Two of these stand either side of a clamp lever and hold its pivot pin.

- Datum: the upper face of the aluminium deck to which the part is welded.
- Pivot: 22 mm above the deck and 10 mm ahead of the deck's rear edge. The pin is 6 mm in diameter and 18 mm long, and must not turn or creep out.
- Lever: 8 mm thick, with a round boss of 20 mm about the pin.
- Load on the pin: 700 N along the deck from the actuator and 324 N straight up from the jaw, shared by the pair.
- The lever swings up to 15° at each clamping; the gripper is washed wet.
- Each gripper has two levers, so 200 lugs a year.

Each lug takes half the actuator's pull, 350 N, at 22 mm above its weld: 7.7 N m. A base 20 mm wide in 5 mm plate has a section modulus of 333 mm³, so it sees 23 MPa. Half the jaw's 324 N, pulling on the base's 100 mm², adds 1.6 MPa: 25 MPa in all. That is low even for 5052 softened by welding.

The outline is a 20 mm upright with a round head of 10 mm radius. It matches the lever's boss and leaves 7 mm of metal round the pin. The base ends flush with the deck's rear edge.

Laser cutting gives the outline; the hole needs more care. It is reamed to 5.98 mm, so the 6 mm pin is a press fit and the lever turns on it. Welding pulls plates out of line, so each pair is drilled and reamed together afterwards.

The part in build123d (millimetres):

```python
"""Lug, drawn lying flat: x runs rearward, with the deck's rear edge at -103; y runs up, with the deck's upper face at -33; z runs through the plate."""

from typing import NamedTuple
from build123d import *

PITCH = {2: 0.4, 3: 0.5, 4: 0.7, 5: 0.8, 6: 1, 8: 1.25, 10: 1.5}
DECK = -33
PLATE = 5
LEVER_BOSS = 10
GRIP_PIN = 6
PIN_GRIP = 0.02
PIVOT = (-113, -11)


class Holes(NamedTuple):
    """A pattern of like holes. kind: "plain", "tap" or "ream"; depth is the thread's or the full diameter's."""
    mouths: tuple  # (point, direction into the metal) of each
    d: float
    depth: float
    kind: str = "plain"
    through: bool = True
    sink: float = 0  # diameter of a 90 degree countersink
    pitch: float = 0  # if not coarse

    lead = property(lambda h: h.pitch or PITCH[h.d])
    core = property(lambda h: round((h.d - h.lead) * 10 + 0.01) / 10)  # the tap drill
    drilled = property(lambda h: h.depth + 3 * h.lead)  # under a blind thread


def axial(spots, z, way):
    return tuple(((x, y, z), (0, 0, way)) for x, y in spots)


def drill(*patterns):
    """Cuts hole patterns into the part that is being built."""
    for h in patterns:
        r = h.d / 2
        side = [(0, 0.5), (h.sink / 2, 0.5), (h.sink / 2, 0), (r, r - h.sink / 2)] if h.sink else [(0, 0.5), (r, 0.5)]
        side += [(r, -h.depth)]
        if h.kind == "tap" and not h.through:
            side += [(h.core / 2, -h.depth), (h.core / 2, -h.drilled)]
        side += [(0, side[-1][1] - (0 if h.through else 0.36 * side[-1][0]))]
        tool = Solid.revolve(Face(Wire.make_polygon([(x, 0, z) for x, z in side])), 360, Axis.Z)
        with Locations(*[Plane(at, z_dir=-Vector(way)) for at, way in h.mouths]):
            add(tool, mode=Mode.SUBTRACT)


def plate(outline, thickness, *patterns):
    with BuildPart() as piece:
        extrude(outline, amount=thickness, dir=(0, 0, 1))
        drill(*patterns)
    return piece.part


def pin_hole(spot, thickness):
    return Holes(axial([spot], thickness, -1), GRIP_PIN - PIN_GRIP, thickness, "ream")


with BuildSketch() as lug:
    with Locations((PIVOT[0], DECK)):
        Rectangle(2 * LEVER_BOSS, PIVOT[1] - DECK, align=(Align.CENTER, Align.MIN))
    with Locations(PIVOT):
        Circle(LEVER_BOSS)

result = plate(lug.sketch, PLATE, pin_hole(PIVOT, PLATE))
```
